Nitrogen at up to 2 bar must be switched by one valve and shared among three lines of a vacuum pump. From the middle of the inlet end's lower edge, x along the part, it arrives through an R1/8 stud at 22 mm height; an M12 × 1 cartridge valve, 16 mm deep, with side entry and floor exit, stands on top at x 22, and three R1/8 check valves at x 60, 90 and 120, each above an M4 × 5 screw-in restrictor that must stay exchangeable. The floor plate below has M5 threads at (6,12) and (129,−12), for 40 mm screws; 1,500 are needed a year.

One block replaces a row of tees and their joints. All passages are straight holes from the top and both ends, so a sawn bar of 6061, 135 x 36 x 32 mm, needs only drilling and tapping, and a flat-ended cutter for the floor of the valve's cavity, then anodising. A drill's point would leave a cone there, on which the valve can't seal.

The feed bore, 8.8 mm at 22 mm height, meets the side of the valve's cavity. Below the cavity's floor a 3.3 mm hole is the valve's seat and leads down to a rail, another 8.8 mm bore, at 8 mm height. The two bores lie 14 mm apart in height, so gas can pass only through the seat. The rail is drilled from the far end, whose R1/8 thread takes a plug.

Each outlet steps down: an R1/8 port 10 mm deep, the restrictor's M4 thread from 12 mm, then 3.3 mm into the rail. With the check valve out, a key reaches the restrictor from above. The 5.5 mm screw holes sit in opposite corners, over 4 mm from any passage.

The part in build123d (millimetres):

```python
"""Purge manifold. The feed enters the solenoid's cavity from the side and leaves at its floor, along a rail under the three restrictors."""

from build123d import *

X = Vector(1, 0, 0)
Z = Vector(0, 0, 1)
ORIGIN = (0, 0, 0)
CUT = Mode.SUBTRACT
CLEAR = {3: 3.4, 4: 4.5, 5: 5.5, 6: 6.6, 8: 9}  # clearance holes
PIPE_8 = 9.73
PIPE_8_CORE = 8.8
PORT_DEPTH = 10
MANIFOLD = (135, 36, 32)
FEED_H, RAIL_H, SOLENOID_AT, OUTLETS_AT, MANIFOLD_SCREWS = 22, 8, 22, (60, 90, 120), ((6, 12), (129, -12))
JET_L = 5
JET_CORE, JET_SEAT, CAVITY_THREAD, CAVITY = 3.3, 2, (12, 7), (11, 16)
GALLERIES = (((0, 0, FEED_H), X, SOLENOID_AT), ((MANIFOLD[0], 0, RAIL_H), -X, MANIFOLD[0] - SOLENOID_AT + 4))  # mouth, way, depth


def facing(at, way=Z, across=None):
    """The place at a point, with its z along a way."""
    return Location(Plane(origin=at, x_dir=across, z_dir=way))


def about(middle, size):
    return middle - size / 2, middle + size / 2


def block(xs, ys, zs, r=0, along="z", mode=Mode.ADD):
    """A pad or pocket between limits, its corners rounded about one axis."""
    plane, us, vs, ws = {"x": (Plane.YZ, ys, zs, xs), "y": (Plane.ZX, zs, xs, ys), "z": (Plane.XY, xs, ys, zs)}[along]
    with BuildSketch(plane.offset(min(ws)), mode=Mode.PRIVATE) as outline:
        with Locations((sum(us) / 2, sum(vs) / 2)):
            Rectangle(abs(us[1] - us[0]), abs(vs[1] - vs[0]))
        if r:
            fillet(outline.vertices(), r)
    extrude(outline.sketch, abs(ws[1] - ws[0]), dir=plane.z_dir, mode=mode)


def rod(d, length, places=(ORIGIN,), way=Z, mode=Mode.ADD):
    with Locations(*[facing(p, way) for p in places]):
        Cylinder(d / 2, length, align=(Align.CENTER, Align.CENTER, Align.MIN), mode=mode)


def drill(d, depth, places=(ORIGIN,), way=Z):
    rod(d, depth, places, way, CUT)


long, wide, high = MANIFOLD
outlets = [(x, 0, high) for x in OUTLETS_AT]
with BuildPart() as manifold:
    block((0, long), about(0, wide), (0, high))
    for mouth, way, depth in GALLERIES:
        drill(PIPE_8_CORE, depth, [mouth], way)
        drill(PIPE_8, PORT_DEPTH, [mouth], way)
    for d, depth in (CAVITY_THREAD, CAVITY):
        drill(d, depth, [(SOLENOID_AT, 0, high)], -Z)
    drill(JET_CORE, high - RAIL_H, [(SOLENOID_AT, 0, high), *outlets], -Z)
    drill(4, PORT_DEPTH + JET_SEAT + JET_L + 1, outlets, -Z)
    drill(PIPE_8_CORE, PORT_DEPTH + JET_SEAT, outlets, -Z)
    drill(PIPE_8, PORT_DEPTH, outlets, -Z)
    drill(CLEAR[5], high, MANIFOLD_SCREWS)

result = manifold.part
```
